This post carries the right end of a dispenser's bridge beam. Its inner face bolts to the base's side below and to the beam's end above. Every screw must be reached from outside, because both neighbours are closed.

Heights are from the bench; fore-and-aft positions from the post's centre, front negative; mm.
- Base: underside at 10, level with the post's; M6 at −28 and +28, heights 30 and 85; 6 mm dowels at ±28, height 57.
- Beam: M6 at −2 and +35, heights 385.5 and 467.5; 6 mm dowels at −14, heights 398.5 and 454.5.
- Front cover: lies on the front face at −52; M3 at heights 410.5 and 442.5, 32 out from the inner face.
- Top cap: underside at 477; M3 at ±46, 26 out.

Loads: 110 N acting 162 ahead of centre, and 63 N sideways at the beam. Sway should stay under 0.05. On overrun a buffer hits the inner face with 800 N. 300 a year.

A hollow 6063 extrusion, 36 × 104 mm and 467 mm long, gives stiffness for little weight and needs only sawing, drilling, reaming and tapping.

The walls differ by duty. The inner one is 6 mm, because screws, dowels and the buffer bear on it. The outer one is 3 mm and has an 11 mm hole opposite each M6 screw, so a 10 mm head and its key pass through. Thicker corners at the outside give the cap and cover screws their thread.

Sideways is the weak direction. With the two long walls 31.5 mm apart, I is about 206,000 mm⁴. A load of 63 N over the 300 mm between base and beam screws gives Fh³/12EI = 0.01 mm, with rigid joints. Fore and aft, 110 N × 162 mm on 104 mm deep walls is about 1 MPa.

Dowel holes are 0.02 mm over size, so the post slides onto its neighbours' dowels. Two shallow grooves run down the inner face.

CAD program (CadQuery, mm):

```python
"""Right post."""

import itertools
import math
import cadquery as cq

PITCH = {3: 0.5, 4: 0.7, 5: 0.8, 6: 1.0}  # ISO 261 coarse
TAP_DRILL = {3: 2.5, 4: 3.3, 5: 4.2, 6: 5.0}
CLEARANCE = {3: 3.4, 4: 4.5, 5: 5.5, 6: 6.6}  # ISO 273 medium
DRILL_ANGLE = 140
LEAD_IN = 0.4
SLIP = 0.02
BASE_W = 452
BASE_BOTTOM = 10
LANE = 28  # beam dowels, above and below the beam's middle
COVER_UNDER = 26
POST_W, POST_D, POST_FRONT, BRIDGE_TOP, POST_CAP_T = 36, 104, 431, 479, 2
POST_WALL, POST_INNER_WALL, POST_BOSS = 3, 6, (22, 10)
POST_LINE_AT, POST_CAP_SCREW = 14, (26, 6)
POST_SCREW_Y, POST_SCREW_Z, POST_DOWEL_Z, PLUG_D = (455, 511), (30, 85), 57, 11
BEAM_H = 105
BEAM_SCREW_ACROSS = 41
BEAM_SCREW_UP = (-24, -61)
BEAM_DOWEL_UP = -12
X_MID_Z = BRIDGE_TOP - BEAM_H / 2
X_SEAT = POST_FRONT + COVER_UNDER
X_COVER_SCREW = (258, 16)


def pm(size):
    return (-size, size)


def drill(face, at, section):
    """Cutters for like holes, each a half section (radius, height) turned about the face's normal."""
    cutter = cq.Workplane("XZ").polyline(section).close().revolve(360, (0, 0, 0), (0, 1, 0)).val()
    return face.pushPoints(at).eachpoint(lambda loc: cutter.moved(loc), True)


def tapped(m, depth):
    """Half the section of a blind tapped hole, from its mouth down."""
    r, full = TAP_DRILL[m] / 2, m / 2
    deep = depth + 3 * PITCH[m]
    cone = math.tan(math.radians(90 - DRILL_ANGLE / 2))
    return [(0, 0), (full, 0), (full, -depth), (r, -depth), (r, -deep), (0, -deep - r * cone)]


def reamed(d, depth):
    """Half the section of a reamed through hole, from its mouth down."""
    full = d / 2
    return [(0, 0), (full + LEAD_IN, 0), (full, -LEAD_IN), (full, -depth), (0, -depth)]


POST_TOP, POST_MID = BRIDGE_TOP - POST_CAP_T, POST_FRONT + POST_D / 2
POST_H = POST_TOP - BASE_BOTTOM
POST_LINE = POST_D / 2 - POST_LINE_AT
POST_VOID = [(x, side * y) for side in pm(1) for x, y in
             ((POST_INNER_WALL, POST_D / 2 - POST_WALL), (POST_BOSS[0], POST_D / 2 - POST_WALL),
              (POST_BOSS[0], POST_D / 2 - POST_BOSS[1]), (POST_W - POST_WALL, POST_D / 2 - POST_BOSS[1]))[::-side]]
POST_CAP_SCREWS = pm(POST_D / 2 - POST_CAP_SCREW[1])

# Hole positions on the side walls, as (y, z)
feet = [(y - POST_MID, z) for y, z in itertools.product(POST_SCREW_Y, POST_SCREW_Z)]
heads = [(X_SEAT - up - POST_MID, X_MID_Z + across)
         for up, across in itertools.product(BEAM_SCREW_UP, pm(BEAM_SCREW_ACROSS))]
dowels = [(y - POST_MID, POST_DOWEL_Z) for y in POST_SCREW_Y]
beam_dowels = [(X_SEAT - BEAM_DOWEL_UP - POST_MID, X_MID_Z + z) for z in pm(LANE)]

# Hollow upright
base = cq.Workplane("XY", origin=(0, 0, BASE_BOTTOM))
void = base.polyline(POST_VOID).close().extrude(POST_H).edges("|Z").fillet(1)
upright = (
    base.box(POST_W, POST_D, POST_H, centered=(False, True, False))
    .edges("|Z").fillet(1)
    .cut(void)
)

# Lines along the inner face
for y in (POST_LINE, -POST_LINE):
    line = base.polyline([(0, y + 1), (1, y + 0.5), (1, y - 0.5), (0, y - 1)]).close().extrude(POST_H)
    upright = upright.cut(line)

# Base and beam screws, with access through the outer wall
screws = cq.Workplane("YZ").pushPoints(feet + heads).circle(CLEARANCE[6] / 2).extrude(POST_INNER_WALL)
access = (
    cq.Workplane("YZ", origin=(POST_W - POST_WALL, 0, 0))
    .pushPoints(feet + heads).circle(PLUG_D / 2).extrude(POST_WALL)
)
upright = upright.cut(screws).cut(access)

# Base and beam dowels
upright = upright.cut(
    drill(cq.Workplane("ZY"), [(z, y) for y, z in dowels + beam_dowels], reamed(6 + SLIP, POST_INNER_WALL))
)

# Cover screws
upright = upright.cut(
    drill(cq.Workplane("XZ", origin=(0, -POST_D / 2, 0)),
          [(X_COVER_SCREW[0] - BASE_W / 2, X_MID_Z + z) for z in pm(X_COVER_SCREW[1])], tapped(3, 6))
)

# Cap screws
upright = upright.cut(
    drill(cq.Workplane("XY", origin=(0, 0, POST_TOP)),
          [(POST_CAP_SCREW[0], y) for y in POST_CAP_SCREWS], tapped(3, 8))
)

result = upright
```
